- Job: stands across each end of a patrol robot's frame and carries everything that a bumper needs. One design serves front and rear.
- Datum: the robot's centre line and the top of the frame's aluminium axle plate, on which the rail stands. Sizes are (across, up) in mm.
- Bumper stop screws, M6: (±80, 11).
- Bumper springs, 12 across and 17 long as fitted: (±52, 11). They push on a plate 10 beyond the rail's outer face.
- Switches, M8: (±108, 11).
- Bumper pivot blocks, M5 screws: (±121.3, 11) and (±121.3, 32).
- Ultrasonic sensors, M18 × 1: (±140, 25).
- Room: 408 across and 62 high, inside a sheet-metal body.
- Load: 700 N on the bumper, 150 below the datum, so 105 N m at the rail's foot.
- Outdoors, behind a sealed wall.
- 400 a year.

Five kinds of hardware meet in one plane, so a single flat bar with threads in it replaces separate brackets. It is 6061-T6, 312 × 50 × 10 mm, sawn to length, then drilled, milled and tapped in one setting. It can be welded to the aluminium plate under it.

The thickness comes from the springs. They need 17 mm and the gap gives 10, so each sits in a pocket 13 mm across and 7 deep. That leaves a 3 mm floor, so the pockets are milled flat: the point of a 13 mm drill is 3.9 mm long and would break through. Ten millimetres also give the M5 pivot screws a sound thread.

The length leaves 7 mm of metal outside the 18 mm sensor holes, which lie at mid height with 16 mm above and below.

Averaged over the foot, 105 N m gives 105,000 / (312 × 10² / 6) = 20 MPa. The pull is uneven near the pivot screws, and this leaves room for that, even in metal softened by welding.

The model, in CadQuery:

```python
"""End rail. x runs across from the robot's centre line, y up from the ground and z outward from the rail's inner face.
The brief's datum, the top of the axle plate, is at y = PLATE_TOP."""

import cadquery as cq

FOOT_X = 322.5
FOOT_HALF = 114
BUSH_FLANGE = 1
PIVOT_BLOCK_Y = FOOT_HALF + 0.3 + BUSH_FLANGE
PIVOT_BLOCK_T = 12
PIVOT_SCREW_Z = (345, 366)
SPRING_D, SPRING_FITTED = 12, 17
TUB_X = 316
THIN = 2
PLATE_TOP = 334
RAIL_T, RAIL_HALF, RAIL_TOP, RAIL_SHIM, SENSOR_Z, SONAR_Y = 10, 156, 384, 1.5, 359, 140
SWITCH_Y, SWITCH_Z = 108, 345
RAIL_X = TUB_X - THIN - RAIL_SHIM - RAIL_T
BUMPER_SCREWS = [(-80, SWITCH_Z), (80, SWITCH_Z)]
BUMPER_SPRINGS = [(-52, SWITCH_Z), (52, SWITCH_Z)]
PIVOT_SCREWS = [(s * (PIVOT_BLOCK_Y + PIVOT_BLOCK_T / 2), z) for s in (-1, 1) for z in PIVOT_SCREW_Z]


def both(half):
    return -half, half


rail = (
    cq.Workplane("XY", origin=(0, PLATE_TOP, 0))
    .box(2 * RAIL_HALF, RAIL_TOP - PLATE_TOP, RAIL_T, centered=(True, False, False))
    .faces(">Z")
    .workplane(origin=(0, 0, RAIL_T))
    .pushPoints(BUMPER_SCREWS)
    .hole(6)
    .pushPoints(PIVOT_SCREWS)
    .hole(5)
    .pushPoints(BUMPER_SPRINGS)
    .hole(SPRING_D + 1, SPRING_FITTED - (FOOT_X - RAIL_X - RAIL_T))
    .pushPoints([(y, SWITCH_Z) for y in both(SWITCH_Y)])
    .hole(8)
    .pushPoints([(y, SENSOR_Z) for y in both(SONAR_Y)])
    .hole(18)  # M18 x 1 sensors
)

result = rail
```
